One on each side, this part carries a tunnelling machine's frame rearward; measured back from the frame side's end and up from the ground, it joins that 51 mm plate from 600 to 1890 high with outer faces flush, a cross wall at 1132 to 1170 (700 to 1250 high), and a level plate on top at 2570, from 1780 to 2020. Under the top plate a cylinder pulls 100 kN, or pushes 165 when blocked, 132 mm inboard of this part's middle, and its pin, with an 80 mm head, goes in from outside at 1930, 2480; on the left side only, a 3 t cable reel with its arm hangs 1.2 m behind eight M24 bolts at 1505, 1585 and 1665 by 1110, 1290 and 1470, the middle place left free. Hoses cross between 250 and 800 at about 1300 high, it's wet and dusty, and we need eight a year.

The part has to reach from a deep frame joint to a high, narrow horn, so I cut it in one piece from 38.1 mm S355 and weld it in.

The highest stress is at the top edge, 240 mm long. The cylinder bends it with 100 × 0.132 = 13.2 kN m, about 230 MPa, plus 11 MPa direct. A blocked push of 165 kN would give about 390 MPa, over the steel's 345 at this thickness, so I ask the valve bank's designer for a relief valve in the cylinder's lowering line, set at 12 MPa instead of the full 21. That leaves a push of 94 kN and about 225 MPa, less than the pull gives, and the plate can stay at 38.1 mm. The valve must be in place before the cylinder is worked.

The reel's weight and its 30 kN × 1.2 m = 36 kN m put about 32 kN on the farthest bolt. The M24 threads are tapped straight into the plate, 1.6 diameters deep, so no nuts are needed inside. The right plate is cut and tapped alike, so that both are one part.

The hose window is 600 × 320 mm with 70 mm corners, ahead of the cross wall. A 90 mm hole lets the pin's head through with 5 mm all round. The two inner corners are rounded at 100 and 150 mm.

CAD program (FreeCAD, mm):

```python
"""Tail side. x runs rearward and is 2400 at the frame side's end; y is the height above the ground."""

import math
import FreeCAD as App
import Part
from FreeCAD import Vector

T38 = 38.1
LINK_HEIGHT = 90
FRAME_REAR = 2400
TAIL_END = 4420
HORN_Z = 2570
BELT_RAM_TOP = (4330, HORN_Z - LINK_HEIGHT)
REEL_ARM_BOLTS = [(3985 + 80 * i, 1290 + 180 * k) for i in (-1, 0, 1) for k in (-1, 0, 1) if i or k]
SHELF_Z = 1890


def outline(*nodes):
    """A flat shape through corners (x, y) and rounded corners (x, y, radius)."""
    points = [Vector(node[0], node[1], 0) for node in nodes]
    starts, ends, arcs = [], [], []
    for k, node in enumerate(nodes):
        corner = points[k]
        start = end = corner
        arc = None
        if len(node) == 3:
            radius = node[2]
            way_in = (corner - points[k - 1]).normalize()
            way_out = (points[(k + 1) % len(points)] - corner).normalize()
            half = way_in.getAngle(way_out) / 2
            back = radius * math.tan(half)
            start = corner - way_in * back
            end = corner + way_out * back
            inward = (way_out - way_in).normalize()
            middle = corner + inward * (radius / math.cos(half) - radius)
            arc = Part.Arc(start, middle, end).toShape()
        starts.append(start)
        ends.append(end)
        arcs.append(arc)
    edges = []
    for k in range(len(nodes)):
        if arcs[k]:
            edges.append(arcs[k])
        edges.append(Part.LineSegment(ends[k], starts[(k + 1) % len(nodes)]).toShape())
    return Part.Face(Part.Wire(edges))


def oblong(x0, x1, y0, y1, radius):
    return outline((x0, y0, radius), (x1, y0, radius), (x1, y1, radius), (x0, y1, radius))


def holes(d, spots):
    return [Part.makeCylinder(d / 2, T38 + 20, Vector(x, y, -10)) for x, y in spots]


def window(shape):
    return shape.translated(Vector(0, 0, -10)).extrude(Vector(0, 0, T38 + 20))


def make_tail_side():
    plate = outline(
        (FRAME_REAR, 600),
        (3500, 600),
        (4120, 1040),
        (4120, 1900, 100),
        (TAIL_END, 2400),
        (TAIL_END, HORN_Z),
        (4180, HORN_Z),
        (3700, 2250, 200),
        (3500, SHELF_Z, 150),
        (FRAME_REAR, SHELF_Z),
    ).extrude(Vector(0, 0, T38))
    cutters = holes(24, REEL_ARM_BOLTS)
    cutters.append(window(oblong(2620, 3220, 1150, 1470, 70)))  # hose and cable way
    cutters += holes(90, [BELT_RAM_TOP])  # the pin goes in here
    return plate.cut(cutters)


result = make_tail_side()
Part.show(result)
```
